Two upright plates carry a hoist's two parallel 20 mm shafts, 298 mm apart, and this is the rear one; sizes count from the point midway between the shafts, as seen from outside. Each shaft runs in a 20 × 32 × 7 bearing whose outer side is flush with the plate's outer face and which is pulled sideways with up to 300 N, while the hoist's 80 mm square motor passes through the middle. The plate stands on a deck 65.2 below the shafts (M6 screws from below at 65 and 170 to either side, a 5 mm dowel 100 to the left), carries half of a 17 kg battery and tray 70 above them (M6 at 173 to either side), and holds a slip ring on its inner face by M4 screws 33 above and below the left shaft; 600 a year are needed.

What matters here is that the shafts line up with the other plate. I laser-cut the outline from 12.7 mm 6061-T6, then mill the foot and bore both bearing seats in one setting, so the seats' height above the deck doesn't depend on the laser.

The thickness comes from the edges and the seats. An M6 thread in the edge keeps 3.3 mm of metal on each side, and a 7 mm deep seat leaves a 5.7 mm shoulder with a 28 mm bore behind the bearing. The seats are 31.98 mm, a light press on the 32 mm rings.

The middle opening is 88 mm square and leaves 4 mm round the motor. Two windows of 53 × 83 mm save about 0.3 kg. The dowel hole runs up into the left one, so it can be reamed right through. The plate is 370 mm long, which puts 20 mm of metal outside each seat.

The part in CadQuery (millimetres):

```python
"""Rear cheek."""

import cadquery as cq

PLATE_5 = 4.76
PLATE_13 = 12.7
PITCH = {3: 0.5, 4: 0.7, 5: 0.8, 6: 1, 8: 1.25, 12: 1.75}
TAP_DRILL = {3: 2.5, 4: 3.3, 5: 4.2, 6: 5, 8: 6.8, 12: 10.2}
DECK = 500
DECK_TOP = DECK + PLATE_5
BEARING_6804 = (20, 23.8, 32, 7)
BEARING_SEAT = 31.98  # N7 for the 32 outer rings
HOIST_Z = 570
SHAFT_X = 149
SLIP_RING_HOLES = 33
CHEEK_HALF = 185
CHEEK_TOP = 640
CHEEK_FEET = (-170, -65, 65, 170)
CHEEK_DOWEL = 100
TRAY_SCREW_X = 173


def tapped_blind(body, plane, points, size, depth):
    return (
        body.copyWorkplane(cq.Workplane(plane))
        .pushPoints(points)
        .cboreHole(TAP_DRILL[size], size, depth, depth=depth + 3 * PITCH[size])
    )


bottom, top, middle = DECK_TOP - HOIST_Z, CHEEK_TOP - HOIST_Z, -PLATE_13 / 2
shafts = [(x, 0) for x in (-SHAFT_X, SHAFT_X)]

side_windows = (
    cq.Workplane("XY")
    .pushPoints([(side * (65 + 118) / 2, (45 - 38) / 2) for side in (-1, 1)])
    .rect(118 - 65, 45 + 38)
    .extrude(-PLATE_13)
    .edges("|Z")
    .fillet(10)
)
centre_window = cq.Workplane("XY").rect(88, 88).extrude(-PLATE_13).edges("|Z").fillet(8)

cheek = (
    cq.Workplane("XY")
    .moveTo(0, (bottom + top) / 2)
    .rect(2 * CHEEK_HALF, top - bottom)
    .extrude(-PLATE_13)
    .cut(side_windows)
    .cut(centre_window)
)

# bearing seats with a lead-in
cheek = (
    cheek.pushPoints(shafts)
    .cboreHole(28, BEARING_SEAT, BEARING_6804[3])
    .faces(">Z")
    .edges(cq.selectors.RadiusNthSelector(-1))
    .chamfer(0.4)
)
cheek = (
    cheek.copyWorkplane(cq.Workplane("XY"))
    .pushPoints([(-SHAFT_X, y) for y in (-SLIP_RING_HOLES, SLIP_RING_HOLES)])
    .hole(4)
)

# feet, dowel and tray screws in the edges
under = cq.Plane(origin=(0, bottom, middle), xDir=(1, 0, 0), normal=(0, -1, 0))
over = cq.Plane(origin=(0, top, middle), xDir=(1, 0, 0), normal=(0, 1, 0))
cheek = tapped_blind(cheek, under, [(x, 0) for x in CHEEK_FEET], 6, 14)
cheek = cheek.copyWorkplane(cq.Workplane(under)).pushPoints([(-CHEEK_DOWEL, 0)]).hole(5, 30)
cheek = tapped_blind(cheek, over, [(x, 0) for x in (-TRAY_SCREW_X, TRAY_SCREW_X)], 6, 14)

result = cheek
```
